- The crosspiece on top of a figure-shaped robot's steel column. It holds both arms, which carry the trays.
- Datum: robot centre, on the common axis of the arm spigots; x sideways, y rearward.
- Each arm ends in a 21 mm round steel spigot that reaches in to x = 28. It has a flat 8.5 behind its axis, with M8 threads at x = 45 and 80.
- The column's steel head plate, 126 wide, has its top 15 below the axis.
- Load per arm: 78 N down at x = 198, and 29 N m of twist about the axis.
- The body shells are lowered over it through an opening 218 × 50.
- Spigot screws are driven from behind, through an opening 198 wide.
- Arms must come off in service. 200 a year, indoors.

Square tube suits every neighbour at once. Its flat underside welds to the column head, its open ends receive the spigots, and its rear wall gives their flats a face to be drawn against.

I take 30 × 30 × 4 mm in S235. The inside is 22 mm, so a 21 mm spigot enters with 0.5 mm above and below, and its axis lies 15 mm above the head plate. The tube's own weld seam faces forward, where the spigot leaves 3 mm for the bead inside. Twist is no problem: 29,000 / (2 × 26² × 4) = 5 MPa.

The length is 210 mm, which leaves 4 mm at each end as the shells come down. Each spigot is then held over 77 mm.

Four 9 mm holes, at ±45 and ±80 mm, go through the rear wall only. The front wall stays whole, and all four screws lie within the access opening. The tube is sawn and drilled before welding, and powder-coated with the column.

The model, in FreeCAD:

```python
"""Shoulder beam. The origin is the tube's centre, 2.5 mm ahead of the spigots' axis."""

import FreeCAD as App
import Part
from FreeCAD import Vector

BEAM = 30
BEAM_WALL = 4
BEAM_L = 210
ARM_BOLTS = (45, 80)
CLEAR = {3: 3.4, 4: 4.5, 5: 5.5, 6: 6.6, 8: 9}
REARWARD = Vector(0, 1, 0)


def rounded_bar(wide, deep, length, radius):
    """A bar along x, centred on the origin, with its long edges rounded."""
    bar = Part.makeBox(length, deep, wide, Vector(-length / 2, -deep / 2, -wide / 2))
    return bar.makeFillet(radius, [e for e in bar.Edges if abs(e.BoundBox.XLength - length) < 0.01])


def box_tube(wide, deep, length, wall):
    outer = rounded_bar(wide, deep, length, 2 * wall)
    inner = rounded_bar(wide - 2 * wall, deep - 2 * wall, length, wall)
    return outer.cut(inner)


BEAM_BOLTS = [s * x for s in (1, -1) for x in ARM_BOLTS]

part = box_tube(BEAM, BEAM, BEAM_L, BEAM_WALL)
part = part.cut([Part.makeCylinder(CLEAR[8] / 2, BEAM, Vector(x, 0, 0), REARWARD) for x in BEAM_BOLTS])

result = part
Part.show(result)
```
